Two hundred operator's stands a year each need an upright that carries a button panel and leads its 10 mm cable down inside. From the floor, z = 0, it stands on a steel plate whose top is at z = 10 and carries a second steel plate, 190 mm high, whose underside crosses the upright's axis at z = 1,021 and is tilted 60° from level to face the operator at -y; the cable must leave toward +y near the floor, through a grommet for a 20 mm hole. An operator may lean on the panel with 200 N, indoors.

A closed section resists a push from any side and hides the cable, so the post is square tube of S235, 80 x 80 x 3 mm, sawn to length. Both neighbours are steel plates, and it is welded to them.

Treated as a cantilever 1,011 mm long, it bends by FL³/3EI = 200 x 1,011³ / (3 x 210,000 x 878,000) = 0.37 mm under the operator's push. That feels solid.

The top is sawn at the panel's slope. The front wall ends at z = 952 and the back wall at 1,090. The slanting cut stretches the 80 mm section to 160 mm, so it supports most of the upper plate's 190 mm height and gives a long weld.

The 20 mm cable hole is in the back wall at z = 60, 50 mm above the lower plate and clear of its weld.

CAD program (OpenSCAD, mm):

```openscad
// Stand post.

$fn = 96;

STAND_POST = 80;
STAND_WALL = 3;
STAND_H = 1021;
STAND_FOOT_T = 10;
BOX_LEAN = 30;
GROMMET_HOLE = 20;
STAND_OUTLET = [0, 60];
eps = 0.01;

inner = STAND_POST - 2 * STAND_WALL;

module rounded(width, height, r) {
    offset(r = r)
        square([width - 2 * r, height - 2 * r], center = true);
}

module tube() {
    translate([0, 0, STAND_FOOT_T])
        linear_extrude(STAND_H + STAND_POST)
            difference() {
                rounded(STAND_POST, STAND_POST, 2 * STAND_WALL);
                rounded(inner, inner, STAND_WALL);
            }
}

// everything above the leaning top face
module above_lean() {
    size = 4 * STAND_POST;
    translate([0, 0, STAND_H])
        rotate([90 - BOX_LEAN, 0, 0])
            translate([-size / 2, -size / 2, 0])
                cube(size);
}

difference() {
    tube();
    above_lean();
    // the cable's way out
    translate([STAND_OUTLET[0], STAND_POST / 2 + eps, STAND_OUTLET[1]])
        rotate([90, 0, 0])
            cylinder(d = GROMMET_HOLE, h = STAND_WALL + 2 * eps);
}
```
